- Rear half of a clamp that holds an ultrasound probe under a robot arm, with a stop button for the helper.
- Datum: handle's axis (x, y), y toward the back; heights from the clamp's top.
- Probe handle: 32 x 20 mm, with a 3 mm soft pad on each broad face, to be squeezed by 0.4.
- Front half: two M5 screws at x ±22, y 0, height −27.
- Stem above: two M4 screws from below at (±5, 17.7), into threads starting 42 above the top; 3 mm dowels at (±10.3, 17.7) stand out 3.5 downward.
- Button: 8.6 mm, pressed from −x, with a 13.6 mm bar at its foot working two 12.8 x 6.5 x 5.8 mm switches, each on two M2 screws 6.5 apart, 5.9 behind its plunger's tip. Its M5 x 0.5 lead socket goes on top.
- Probe force up to 40 N in any direction. Gel and disinfectant. 100 a year.

The probe must be held without being crushed, so this half has a hard face at the split. The channel's floor lies at 12.6 mm: half the handle, plus the pad, less 0.4 mm. Once the halves meet, tightening further adds nothing to the squeeze.

At 100 a year, and with features on five sides, it is milled from 6061-T6 block, 56 x 54 x 25 mm.

The stem's screws sit in 39 mm deep counterbores, which leaves 15 mm of metal under the top. A bay in the back, 15 x 34 mm, holds both switches, and a shallow recess above and below it takes a cover. The button's hole is 9 mm, giving 0.2 mm of play all round.

Space is tight: 1.2 mm remains between bay and channel, and 1.1 mm between counterbores and channel. Those walls carry only the soft pad's pressure, since the screws' force passes through the solid metal at the split.

CAD program (FreeCAD, mm):

```python
"""Clamp back. x and y are measured from the handle's axis, as in the brief; the clamp's top lies at z = -174.3."""

import FreeCAD as App
import Part
from FreeCAD import Vector

FLANGE_DROP = 82.3
PIN_D = 3
ADAPTER_THICK = 7
SENSOR_THICK = 23
TOOL_PIN_OUT = 3.5
COLLAR_THICK = 20
STEM_LENGTH = 42
STEM_SCREW = (5, 17.7)
STEM_PIN_X = 10.3  # two dowels at each end
CLAMP_WIDTH = 56
CLAMP_HEIGHT = 54
CLAMP_BACK = 25
CLAMP_SCREW_X = 22
HANDLE_WIDE, HANDLE_THICK, PAD, PAD_SQUEEZE = 32, 20, 3, 0.4  # the probe's handle and its soft liners
POCKET_Y = HANDLE_THICK / 2 + PAD - PAD_SQUEEZE
SENSOR_TOP = -FLANGE_DROP - ADAPTER_THICK
COLLAR_TOP = SENSOR_TOP - SENSOR_THICK
STEM_TOP = COLLAR_TOP - COLLAR_THICK
CLAMP_TOP = STEM_TOP - STEM_LENGTH
METRIC = {2: (0.4, 2.4, 1.5, 3.8), 2.5: (0.45, 2.9, 2, 4.5), 3: (0.5, 3.4, 2.5, 5.5), 4: (0.7, 4.5, 3, 7), 5: (0.8, 5.5, 4, 8.5),
          6: (1, 6.6, 5, 10), 8: (1.25, 9, 6, 13), 10: (1.5, 11, 8, 16), 12: (1.75, 13, 10, 18)}
UP, DOWN = (0, 0, 1), (0, 0, -1)


def bore(at, along, d, depth, tap=0, through=True, seat=None):
    """The cutter for a hole; tap: the thread's pitch, or 0; seat: diameter and depth of a counterbore."""
    r, top, bottom = d / 2, -0.2, depth + 0.2 * through
    points = [(0, top)]
    if seat:
        points += [(seat[0] / 2, top), (seat[0] / 2, seat[1]), (r, seat[1])]
    else:
        points += [(r, top)]
    points += [(r, bottom)]
    if through:
        points += [(0, bottom)]
    else:
        core = r - tap / 2
        drilled_depth = depth + 2 * tap  # two pitches past a blind thread
        if tap:
            points += [(core, bottom), (core, drilled_depth)]
        points += [(0, drilled_depth + 0.6 * core)]
    profile = Part.Face(Part.makePolygon([Vector(x, 0, z) for x, z in points + points[:1]]))
    cutter = profile.revolve(Vector(0, 0, 0), Vector(0, 0, 1), 360)
    cutter.Placement = App.Placement(Vector(*at), App.Rotation(Vector(0, 0, 1), Vector(*along)))
    return cutter


def clear(at, along, m, depth, seat):
    """Clearance for a screw, with a counterbore so deep."""
    return bore(at, along, METRIC[m][1], depth, seat=(METRIC[m][3] + 1, seat))


def tapped(at, along, m, depth, through=False, fine=None):
    """A thread; fine: its pitch, if that isn't the coarse one."""
    return bore(at, along, m, depth, fine or METRIC[m][0], through)


def stem_pin_holes(z, along):
    """Drilled holes that slip over the dowels."""
    return [bore((side * STEM_PIN_X, STEM_SCREW[1], z), along, PIN_D + 0.1, TOOL_PIN_OUT + 0.5, through=False) for side in (-1, 1)]


STEM_SEAT = 39
CLAMP_MIDDLE = CLAMP_TOP - CLAMP_HEIGHT / 2
CHANNEL_HALF, CLAMP_EDGE = HANDLE_WIDE / 2 + 0.2, 1.5
BUTTON_D = 8.6
BUTTON_PLAY = 0.2
BUTTON_BAR = (13.6, 1.2)
BAY_X, BAY_HALF, BAY_FLOOR, BAY_CORNER = (-25.5, -10.5), 17, 13.8, 2.5  # the room for the button's switches, in the clamp's back
BAY_COVER, BAY_COVER_HALF, BAY_SCREW = 1.52, 25, (-15.5, 21)
BUTTON_Y = BAY_FLOOR + BUTTON_D / 2 + BUTTON_PLAY
SWITCH = (12.8, 6.5, 5.8)
SWITCH_HOLES = 6.5
SWITCH_PLUNGER = (-1.5, 5.9)
SWITCH_X, SWITCH_Z = BAY_X[0] + BUTTON_BAR[1] + 0.1 + SWITCH_PLUNGER[1], SWITCH[0] / 2 + 0.2
SOCKET_X = -21.5


def clamp_half(y):
    """The half that reaches from the split to y, with the channel for the probe's handle. The halves close metal to metal, so the screws can't squeeze the pads any further."""
    half = CLAMP_WIDTH / 2
    corners = [(-half, 0), (-CHANNEL_HALF, 0), (-CHANNEL_HALF, POCKET_Y), (CHANNEL_HALF, POCKET_Y), (CHANNEL_HALF, 0), (half, 0),
               (half, y - CLAMP_EDGE), (half - CLAMP_EDGE, y), (CLAMP_EDGE - half, y), (-half, y - CLAMP_EDGE)]
    wire = Part.makePolygon([Vector(cx, cy, CLAMP_TOP - CLAMP_HEIGHT) for cx, cy in corners + corners[:1]])
    return Part.Face(wire).extrude(Vector(0, 0, CLAMP_HEIGHT))


def bay(half, depth):
    """In the clamp's back, so far above and below the button."""
    box = Part.makeBox(BAY_X[1] - BAY_X[0], depth, 2 * half, Vector(BAY_X[0], CLAMP_BACK - depth, CLAMP_MIDDLE - half))
    return box.makeFillet(BAY_CORNER, [e for e in box.Edges if e.BoundBox.YLength > depth / 2])


def switch_threads():
    return [tapped((SWITCH_X, BAY_FLOOR, CLAMP_MIDDLE + side * SWITCH_Z + k * SWITCH_HOLES / 2), (0, -1, 0), 2, 5) for side in (-1, 1) for k in (-1, 1)]


def clamp_back_holes():
    """Those that the mill drills: for the stem's screws, the cap's, the switches' and the cover's."""
    return ([clear((side * STEM_SCREW[0], STEM_SCREW[1], CLAMP_TOP - CLAMP_HEIGHT), UP, 4, CLAMP_HEIGHT, seat=STEM_SEAT) for side in (-1, 1)]
            + [tapped((side * CLAMP_SCREW_X, 0, CLAMP_MIDDLE), (0, 1, 0), 5, 9.4) for side in (-1, 1)] + switch_threads()
            + [tapped((BAY_SCREW[0], CLAMP_BACK - BAY_COVER, CLAMP_MIDDLE + side * BAY_SCREW[1]), (0, -1, 0), 3, 5.5) for side in (-1, 1)])


def clamp_back_jig_holes():
    """For the button, its socket and the stem's dowels."""
    return [bore((-CLAMP_WIDTH / 2, BUTTON_Y, CLAMP_MIDDLE), (1, 0, 0), BUTTON_D + 2 * BUTTON_PLAY, CLAMP_WIDTH / 2 + BAY_X[0]),
            tapped((SOCKET_X, BUTTON_Y, CLAMP_TOP), DOWN, 5, CLAMP_HEIGHT / 2 - BAY_HALF, True, fine=0.5)] + stem_pin_holes(CLAMP_TOP, DOWN)


half = clamp_half(CLAMP_BACK)
half = half.cut(bay(BAY_COVER_HALF, BAY_COVER))
half = half.cut(bay(BAY_HALF, CLAMP_BACK - BAY_FLOOR)).removeSplitter()
half = half.cut(clamp_back_holes() + clamp_back_jig_holes())

result = half.removeSplitter()
Part.show(result)
```
